Design a cross rib that serves as a foot of a small quadcopter and as a saddle for its parcel.

- Datum: the underside of the body's plate, on the centre line. The ground is 30 mm below, and the rib also bears against the plate.
- A keel of 12 mm plywood (up to 12.5), 20 mm deep, runs lengthwise under the plate. At the rib it has a slot 12.6 mm wide, open below, reaching up to 10 mm under the plate.
- The aircraft must stand on a 20° side slope; its mass centre is at most 74 mm above the ground.
- Landing load: 120 N, possibly on one side only.
- Two parcel ties, up to 4 mm wide and 1.2 mm thick, run lengthwise over the rib, 12 mm either side of the middle. They must stay at least 1.8 mm below the plate, to clear a button.
- Parcels may be round or flat. Damp grass.
- 6,000 a year.

Standing on a slope sets the width. The rib is 66 mm wide and touches the ground 31.5 mm from the middle, so the aircraft tips only beyond atan(31.5 / 74) = 23°.

It is routed from 12 mm plywood, like a flat bracket. The underside is a shallow V with a rounded middle, about 9 mm off the ground, which centres a round parcel.

Bare routed edges would soak up water from damp grass, and the plies of an indoor sheet would then part. So the sheet is exterior-bonded, and the edges are lacquered, but only once the rib is glued to the keel, as the glue needs bare wood in the slot.

A slot from the top, 12.6 mm wide and 10 mm deep with relieved corners, laps with the keel and is glued. It leaves 10.6 mm of wood beneath. If that section took the whole moment of a one-sided landing, it would bear 120 × 31.5 / 225 = 17 MPa, which plywood stands.

Two notches in the top edge, 6 mm wide and 3.5 mm deep, carry the ties. A 4 mm wide tie rests on the notch's rounded corners, 0.3 mm above its floor, so its top lies about 2 mm below the plate and clears the button.

The model, in CadQuery:

```python
"""Middle rib, drawn flat: x across the aircraft, y upward from the ground, thickness along z. The brief's datum is at x = 0, y = 30."""

import math
import cadquery as cq

PLY = 12  # exterior-bonded; edges lacquered once the rib is glued to the keel
Z_PLATE = 30  # underside of the body's plate, above the ground
INSIDE_R, EDGE_R = 2.1, 1.5  # inside and outside corners of routed plywood
LAP_PLAY = 0.3  # in laps and butts of routed plywood
CROSS_SLOT = PLY + 2 * LAP_PLAY
KEEL_DEPTH = 20
RIB_HALF = 33
RIB_TOP_HALF = 21
RIB_NECK_Z = 19
RIB_TIP_Z = 8
NOTCH_X = 12
NOTCH_WIDTH = 6
MIDDLE_NOTCH = 3.5
Z_KEEL = Z_PLATE - KEEL_DEPTH
Z_CROSS = Z_PLATE - KEEL_DEPTH / 2


def cos(angle):
    return math.cos(math.radians(angle))


def outline(corners):
    """A plate through corners (x, y) or (x, y, radius)."""
    plate = cq.Workplane("XY").polyline([c[:2] for c in corners]).close().extrude(PLY / 2, both=True)
    for c in corners:
        if len(c) > 2:
            plate = plate.edges(cq.selectors.NearestToPointSelector((c[0], c[1], 0))).fillet(c[2])
    return plate


def both_sides(half):
    """The corners of a half at +x, and their mirror image."""
    return half + [(-c[0], *c[1:]) for c in reversed(half) if c[0]]


def cross_lap(way):
    """The slot of a cross lap, open upward (1) or downward (-1), with reliefs in its corners."""
    half, step = CROSS_SLOT / 2, INSIDE_R * cos(45) - 0.1
    slot = cq.Workplane("XY").center(0, way * KEEL_DEPTH / 2).box(2 * half, KEEL_DEPTH, PLY)
    reliefs = (
        cq.Workplane("XY")
        .pushPoints([(half - step, way * step), (step - half, way * step)])
        .circle(INSIDE_R)
        .extrude(PLY / 2, both=True)
    )
    return slot.union(reliefs)


def middle_rib(notch):
    notches = (
        cq.Workplane("XY")
        .pushPoints([(NOTCH_X, Z_PLATE), (-NOTCH_X, Z_PLATE)])
        .box(NOTCH_WIDTH, 2 * notch, PLY)
        .edges("|Z")
        .fillet(INSIDE_R)
    )
    return (
        outline(both_sides([(0, Z_KEEL, 12), (RIB_HALF, -0.6, EDGE_R), (RIB_HALF, RIB_TIP_Z, EDGE_R), (RIB_TOP_HALF, RIB_NECK_Z, 3), (RIB_TOP_HALF, Z_PLATE)]))
        .cut(notches)
        .cut(cross_lap(1).translate((0, Z_CROSS, 0)))
    )


result = middle_rib(MIDDLE_NOTCH)
```
